This piece ties the fixed end of an air muscle to a robot's leg or body, and lets the air in. The muscle's port, measured inwards from its end face, narrows from 17.8 to 16.9 mm over the first 0.8 mm, is a plain 16.9 mm seat for a 13 x 2 O-ring to 3 mm and then an M16 x 1.5 thread to 13 mm; outwards, a 5 mm clevis pin holds a 6 mm thick lug of 7 mm end radius, with its centre 26 mm from the face. An air fitting and a pressure sensor, both with M5 studs 4 mm long, must reach the muscle's inside from opposite sides, parallel to the pin. It holds 1,700 N and 6 bar while the muscle swings slightly on its pin, and 48 are needed a year.

Everything but the clevis and the side ports is round, so I turn it from 6061-T6 bar and mill the rest. A 13.7 mm relief ahead of the thread leaves the O-ring 1.6 mm in the seat, a 20% squeeze. A 9.8 mm bore runs through the thread and stops 4.5 mm short of the clevis slot, so the slot stays dry.

The M5 ports enter through two flats 18 mm apart, which seat the fittings square and take a spanner. They have 4.1 mm of thread before the bore, enough for the 4 mm studs. The slot is 6.5 mm wide in a 16 mm neck, and its root clears the lug by 5 mm. Beside the pin hole about 53 mm² is left, so 1,700 N gives 32 MPa.

CAD program (FreeCAD, mm):

```python
"""Air adapter. Screws into a muscle's anchored end (M16 x 1.5): a clevis, and M5 ports for the air and the sensor."""

import FreeCAD as App
import Part
from FreeCAD import Vector

PORT_THREAD, PORT_L = 16, 12  # M16 x 1.5 of the muscle's port
ADAPTER_D, ADAPTER_L, ADAPTER_AF, ADAPTER_BORE, PORT_AT = 20, 13, 18, 9.8, 6.5
CLEVIS_D, CLEVIS_L, CLEVIS_PIN, CLEVIS_GAP, CLEVIS_ROOT = 16, 33, 26, 6.5, 14
PIN_HOLE = 5.1


def half_section(points):
    """The outline (radius, z) of a round piece."""
    corners = [Vector(r, 0, z) for r, z in points]
    return Part.Face(Part.makePolygon(corners + corners[:1]))


ADAPTER_PROFILE = [(0, -CLEVIS_L), (CLEVIS_D / 2 - 1, -CLEVIS_L), (CLEVIS_D / 2, 1 - CLEVIS_L), (CLEVIS_D / 2, -ADAPTER_L), (ADAPTER_D / 2, -ADAPTER_L), (ADAPTER_D / 2, 0)]
RELIEF_D = 13.7
RELIEF_W = 3
PORT_PROFILE = [(RELIEF_D / 2, 0), (RELIEF_D / 2, RELIEF_W), (PORT_THREAD / 2, RELIEF_W), (PORT_THREAD / 2, PORT_L - 1.2), (PORT_THREAD / 2 - 1.2, PORT_L)]

adapter = half_section([*ADAPTER_PROFILE, *PORT_PROFILE, (0, PORT_L)]).revolve(Vector(0, 0, 0), Vector(0, 0, 1), 360)
adapter = adapter.cut(Part.makeCylinder(ADAPTER_BORE / 2, PORT_L + PORT_AT + 3, Vector(0, 0, PORT_L), Vector(0, 0, -1)))
for y in (ADAPTER_AF / 2, -ADAPTER_AF / 2 - 4):
    adapter = adapter.cut(Part.makeBox(ADAPTER_D, 4, ADAPTER_L, Vector(-ADAPTER_D / 2, y, -ADAPTER_L)))
adapter = adapter.cut(Part.makeBox(ADAPTER_D, CLEVIS_GAP, CLEVIS_L, Vector(-ADAPTER_D / 2, -CLEVIS_GAP / 2, -CLEVIS_ROOT - CLEVIS_L)))
for d, z in ((5, -PORT_AT), (PIN_HOLE, -CLEVIS_PIN)):
    adapter = adapter.cut(Part.makeCylinder(d / 2, ADAPTER_D, Vector(0, -ADAPTER_D / 2, z), Vector(0, 1, 0)))

result = adapter.removeSplitter()
Part.show(result)
```
